A wind-up toy needs a one-way coupling between its winding shaft and its first gear. The shaft drives the gear when the spring unwinds and slips past it when the key is turned.
- Shaft: 3 mm square where this part sits. The part turns with it.
- Gear: 1 mm steel, lying flat against this part, with six equal slots. Each slot runs from 5.2 to 9.6 mm from the axis and is 3.7 mm long. Its straight driving edge is parallel to a radius and 4.6 mm to one side of it.
- Along the shaft, the part sits against a Ø4.2 mm shoulder on the gear's side, and four lugs staked up from the shaft hold it from behind.
- 0.1 mm behind the part is the flat end of a plastic hub, Ø8 mm, recessed round the shaft to clear the lugs.
- On its far side the gear is held by a Ø5.6 mm collar on the shaft, with 0.1 mm of play.
- Driving torque: 120 N mm.
- Drag while winding: 15 N mm at most, greased.
- Yearly need: 100,000.

A flat spring does the whole job in one piece. It is stamped from 0.3 mm hard spring steel, with a square hole for the shaft and two fingers on opposite sides. With six slots, both fingers drop in together every 60°.

Each finger is 2.5 mm wide, and its last 3 mm is bent 13° toward the gear, so the tip dips about 0.6 mm into a slot. Driving, the fingers push end-on: 120 / (2 × 6.75) = 9 N each, or 12 MPa along the strip.

Winding lifts the tips. A finger about 6.9 mm long has a rate of 10.5 N/mm, so 0.6 mm takes 6.3 N. The tips rub 8.1 mm from the axis, so with greased friction of 0.13 their drag is 2 × 6.3 × 0.13 × 8.1 = 13 N mm. They also press the gear on the shaft's collar, which rubs about 2.5 mm from the axis and adds 2 × 6.3 × 0.13 × 2.5 = 4 N mm. That makes 17 N mm, over the limit of 15. The strip must therefore be 0.25 mm thick, not 0.3 as drawn: the force falls with the cube of the thickness, to 6.3 × (0.25 / 0.3)³ = 3.6 N a finger, and the drag to 10 N mm. Driving then puts 9 / (2.5 × 0.25) = 14 MPa along the strip, which is still little. Lifted, the root sees about 1,160 MPa as drawn and 970 MPa at 0.25 mm, which is why the strip must be hard. The staked lugs behind the plate take the thrust of both fingers, 2 × 6.3 = 12.6 N, and the hub backs the plate should it give by 0.1 mm.

The model, in CadQuery:

```python
"""Click. Each finger lies flat beside the main gear, and its tip is bent 0.6 into a slot."""

import math
import cadquery as cq

square = 3
click_t, click_half, click_finger, click_root, click_tip, click_angle = 0.3, 4.5, (5.5, 8), 2.5, 3, 13


def polar(centre, radius, angle):
    return centre[0] + radius * math.cos(math.radians(angle)), centre[1] + radius * math.sin(math.radians(angle))


inner, outer = click_finger
bend_r, knee = 4.5 * click_t, click_half - click_tip
arc = math.radians(click_angle) * bend_r
bend = knee - arc / 2  # where the flat part of a finger ends


def click_plate():
    """The flat click: a plate with a finger along two of its sides."""
    half = [(click_half, outer), (-bend, outer), (-bend, inner), (click_root, inner), (click_root, click_half), (-click_half, click_half)]
    plate = cq.Workplane("XY").polyline(half + [(-x, -y) for x, y in half]).close().extrude(click_t)
    rounded = [(click_half, outer, 1), (click_root, inner, 0.45), (click_root, click_half, 0.45), (-click_half, click_half, 0.6)]
    for x, y, radius in rounded:
        for side in (1, -1):
            corner = cq.selectors.NearestToPointSelector((side * x, side * y, click_t / 2))
            plate = plate.edges(corner).fillet(radius)
    return plate


def click_hole():
    half = square / 2 + 0.01
    return cq.Workplane("XY").rect(2 * half, 2 * half).extrude(click_t).edges("|Z").fillet(0.2)


def finger_tip():
    """The bent end of the finger on the +Y side."""
    centre = (bend, click_t / 2 + bend_r)
    below, above = bend_r + click_t / 2, bend_r - click_t / 2
    length = click_tip - arc / 2
    return (
        cq.Workplane(cq.Plane(origin=(0, inner, 0), xDir=(-1, 0, 0), normal=(0, 1, 0)))
        .moveTo(bend, 0)
        .threePointArc(polar(centre, below, click_angle / 2 - 90), polar(centre, below, click_angle - 90))
        .polarLine(length, click_angle)
        .polarLine(click_t, click_angle + 90)
        .polarLine(-length, click_angle)
        .threePointArc(polar(centre, above, click_angle / 2 - 90), (bend, click_t))
        .close()
        .extrude(outer - inner)
    )


tip = finger_tip()
result = (
    click_plate()
    .union(tip)
    .union(tip.rotate((0, 0, 0), (0, 0, 1), 180))
    .cut(click_hole())
)
```
